- Long lower side member of a wheeled laboratory cart; 240 a year.
- Datum: outer end of the cart, y = 0, and the rail's underside, z = 0.
- It fits between two 25 mm cube corner blocks, at y = 0 to 25 and 1,075 to 1,100, and is flush with them.
- A castor boss, 18 mm round and 25 mm long, stands upright right through it at y = 550.
- A 2 mm tray meets its inner side, with the tray's top at z = 25. Two 20 mm square bearers under the tray butt on the same side at y = 330 and 725.
- A removable side panel drops 6 mm pegs into its top at y = 110, 650 and 990.
- Load: on uneven floor the middle castor may push up with its rated 75 kg, which is 735 N.
- Spilt acid and lye, washed down with water.

The corner blocks leave 1,050 mm, and flush faces call for a 25 mm square section. I saw it from 25 × 25 × 1.5 mm tube in 304, which stands the washing down and welds to blocks, tray and bearers.

Taken as simply supported, 735 N at mid-span gives 735 × 1,050 / 4 = 193 N m. The full section has about 1,000 mm³, so the stress is about 190 MPa, below the 205 MPa proof stress of 304.

That holds only if the boss is welded into both walls. Open 18.2 mm holes would leave some 400 mm³ and over 400 MPa. The holes therefore fit the boss with 0.2 mm play, ready for welding.

The three peg holes are 6.5 mm. Spilt acid, lye and washing water run in past the pegs; with holes in the top wall only they would find no way out, and the tube holds half a litre. The holes at y = 110 and 990 therefore go on through the bottom wall, also at 6.5 mm, as drains, one on each side of the boss. The bending there is only 31 N m.

The model, in CadQuery:

```python
"""Bottom rail. Here z = 0 is the tube's axis, 12.5 mm above the underside that is the brief's datum; y is the brief's."""

import cadquery as cq

TUBE, WALL = 25, 1.5
LENGTH = 1100
MID = TUBE / 2
BOSS_D = 18
PANEL_PEG_Y = (110, 650, 990)


def rounded_bar(size, radius, start, end):
    return (
        cq.Workplane("XY", origin=(0, start, 0))
        .box(size, end - start, size, centered=(True, False, True))
        .edges("|Y")
        .fillet(radius)
    )


def square_tube(start, end, size=TUBE):
    outer = rounded_bar(size, 2, start, end)
    return outer.cut(rounded_bar(size - 2 * WALL, 2 - WALL, start, end))


def hole(d, depth, places, both=False):
    return cq.Workplane("XY").pushPoints(places).circle(d / 2).extrude(depth, both=both)


result = (
    square_tube(TUBE, LENGTH - TUBE)
    .cut(hole(BOSS_D + 0.2, MID, [(0, LENGTH / 2)], both=True))
    .cut(hole(6.5, MID, [(0, y) for y in PANEL_PEG_Y]))
    .cut(hole(6.5, -MID, [(0, y) for y in PANEL_PEG_Y[::2]]))  # the outer two go on through the bottom wall, as drains
)
```
